- Holds automatic lubricators, each with a brush that greases a running gear. There are two places in each machine, so 120 are needed a year.
- Datum in both places: the deck's face that the bracket is mounted on, and the upright plane from which the brushes reach forward.
- Place 1, under the deck: three wheels with their middles 43.3, 113.3 and 173.3 mm below it. Their teeth are 66, 83 and 47 mm in front of the plane.
- Place 2, on top of the deck: one pinion, to be greased 154 mm up, its teeth 47 mm in front. The slurry basin's sloping floor hangs over the bracket, 192 mm above the deck at its lowest there.
- Deck: two M6 threads 26 mm apart, 30 mm behind the plane.
- Lubricator: 52 mm in diameter, 62 mm long, 115 g. Its G1/4 nose is 13.2 mm thick and 15 mm long, and screws 12 mm deep at most into the brush's stem.
- Dry, with stray grease.

Both places need an upright face with holes at set heights, and a foot on the deck. One angle with all four holes serves both, turned over for the place under the deck, so there is a single part to cut and stock.

The holes are 13.5 mm and let the G1/4 nose through. Lubricator and brush then clamp the plate between them and need no other fastening. The plate is 4.76 mm, which leaves 10 mm of the nose for the brush's thread and doesn't let it bottom.

The two highest holes are only 19 mm apart, yet 5.7 mm of plate stays between them. They are never used together, so the lubricators' 52 mm bodies don't meet.

The upright is 188 mm high, which passes 4 mm under the basin, and 50 mm wide, the foot 45 mm deep with two 6.6 mm holes. Three lubricators weigh under 0.4 kg, so mild steel is ample. It is laser-cut, bent once and zinc-plated.

The model, in FreeCAD:

```python
"""Lubricator bracket. One hangs under the deck behind the three wheels, and one stands before the ring pinion."""

import FreeCAD as App
import Part
from FreeCAD import Vector

PLATE_5 = 4.76
PLATE_32 = 31.75
DECK_TOP = 600
DECK_Z = DECK_TOP - PLATE_32
FACE = 30
LOWER_WHEEL_Z = 505
SUN_WHEEL_Z = 440
DRUM_WHEEL_Z = 380
RING_WHEEL_Z = 739
MAIN_FACE = 40
GREASER_W, GREASER_H, GREASER_FOOT, GREASER_SCREWS = 50, 188, 45, [(30, y) for y in (-13, 13)]
CLEAR = {3: 3.4, 4: 4.5, 5: 5.5, 6: 6.6, 8: 9, 10: 11, 12: 13.5}
UP = Vector(0, 0, 1)
RIGHT = Vector(1, 0, 0)


def strip(height, foot, t, r, y):
    """The L-shaped section of a bent sheet in the plane at y; r is the inside radius."""
    bend = r + t
    centre = Vector(bend, y, bend)
    diagonal = Vector(-1, 0, -1).normalize()
    edges = [
        Part.LineSegment(Vector(0, y, height), Vector(0, y, bend)),
        Part.Arc(Vector(0, y, bend), centre + diagonal * bend, Vector(bend, y, 0)),
        Part.LineSegment(Vector(bend, y, 0), Vector(foot, y, 0)),
        Part.LineSegment(Vector(foot, y, 0), Vector(foot, y, t)),
        Part.LineSegment(Vector(foot, y, t), Vector(bend, y, t)),
        Part.Arc(Vector(bend, y, t), centre + diagonal * r, Vector(t, y, bend)),
        Part.LineSegment(Vector(t, y, bend), Vector(t, y, height)),
        Part.LineSegment(Vector(t, y, height), Vector(0, y, height)),
    ]
    return Part.Face(Part.Wire([e.toShape() for e in edges]))


def drill(shape, places, d, depth, way):
    return shape.cut([Part.makeCylinder(d / 2, depth, Vector(*p), way) for p in places])


BRUSHES = {
    "Lower wheel": DECK_Z - LOWER_WHEEL_Z - MAIN_FACE / 2,
    "Sun wheel": DECK_Z - SUN_WHEEL_Z - FACE / 2,
    "Drum wheel": DECK_Z - DRUM_WHEEL_Z - FACE / 2,
    "Ring pinion": RING_WHEEL_Z + FACE / 2 - DECK_TOP,
}

part = strip(GREASER_H, GREASER_FOOT, PLATE_5, 5, -GREASER_W / 2).extrude(Vector(0, GREASER_W, 0))
part = drill(part, [(0, 0, z) for z in BRUSHES.values()], CLEAR[12], PLATE_5, RIGHT)
part = drill(part, [(x, y, 0) for x, y in GREASER_SCREWS], CLEAR[6], PLATE_5, UP)

result = part
Part.show(result)
```
